Please close the back of a small camera case. Each robot has two such cases, so we need 80 lids a year.

The case's back is a flat rim, 72 wide and 34 high; its centre is the datum, x across and z up. A 4 g camera, 14 mm square, sits at (-17, 6). A 10 g infrared lamp, 20 mm square, sits at (18, -1.5). Each stands in a fence that ends 5 mm short of the rim. Both end flush with the rim and must not shift when the robot is thrown or dropped; a drop peaks at about 75 times gravity.

Their leads leave backward at (-12, 5.5) and (11, 5.5). The leads arrive with plugs already fitted, the larger one 10.7 x 4.9 mm, and these must pass.

The case has two bosses with 1.7 mm pilot holes, at (-31, -12) and (32, 13). An axle lies 5 mm behind the rim, and screw heads must clear it as well.

Even if nothing else held the modules, their 14 g would press on the lid with only 10 N at the peak of a drop, and a thin plate is strong enough for that. It is sintered in PA12, 72 x 34 mm to match the rim and 1.5 mm thick. A 1.8 mm screw head on top reaches 3.3 mm, which leaves 1.7 mm to the axle.

The modules end flush with the rim, so the flat inner face reaches them without ribs or pads. But alone it would not keep them from shifting: sintered parts vary by about 0.3 mm, which can leave that much play, and under those 10 N the plate, screwed down at two corners 68 mm apart, would bow by some 2 mm. So before a case is closed, each module is pressed home and fixed to its fence with a 2 mm bead of neutral-cure silicone all round, kept below the rim. The lamp, the heavier of the two, loads its 80 mm of bead with 7.4 N at the peak of a drop. That is less than 0.1 N/mm2, and such silicone bears about 1. The bead cures for a day before the lid goes on, and a module that fails is cut free with a thin knife.

One opening serves both leads: 30 x 7 mm with 3 mm corners, centred at (0, 5.5). It reaches 15 mm each way, past both leads, and lets the 10.7 x 4.9 mm plug through. It uncovers less than a fifth of each module's back, so the lid still backs the rest.

The two holes are 2.4 mm, clearance for 2.2 mm self-tapping screws in the pilot holes. They lie at opposite corners, 1 mm off symmetry each way. A lid that is turned round can still find both bosses, but it then stands 1 mm over the rim at two edges and lies on both leads, so the mistake shows.

The model, in CadQuery:

```python
"""Camera lid. y points backward, and the centre of the case's rim, the brief's datum, is at (0, 17, -7.5).
Silicone fixes both modules to their fences before the lid goes on."""

import cadquery as cq

SKIN = 1.5
WINDOW_Z = -7.5
CASE_X = 36
CASE_H = 34
CASE_BACK = 17
CASE_SCREWS = [(-31, -19.5), (32, 5.5)]
LID_HOLE = (30, 7)
CAMERA_LEAD = (-12, -2)


def face_at(y):
    """A workplane at y; its x and y are the model's x and z, and it extrudes toward -y, into the case."""
    return cq.Workplane("XZ", origin=(0, y, 0))


lid_hole = (
    face_at(CASE_BACK)
    .moveTo(0, CAMERA_LEAD[1])
    .rect(*LID_HOLE)
    .extrude(-SKIN)
    .edges("|Y")
    .fillet(3)
)

lid = (
    face_at(CASE_BACK)
    .moveTo(0, WINDOW_Z)
    .rect(2 * CASE_X, CASE_H)
    .pushPoints(CASE_SCREWS)
    .circle(1.2)
    .extrude(-SKIN)
    .cut(lid_hole)
)

result = lid
```
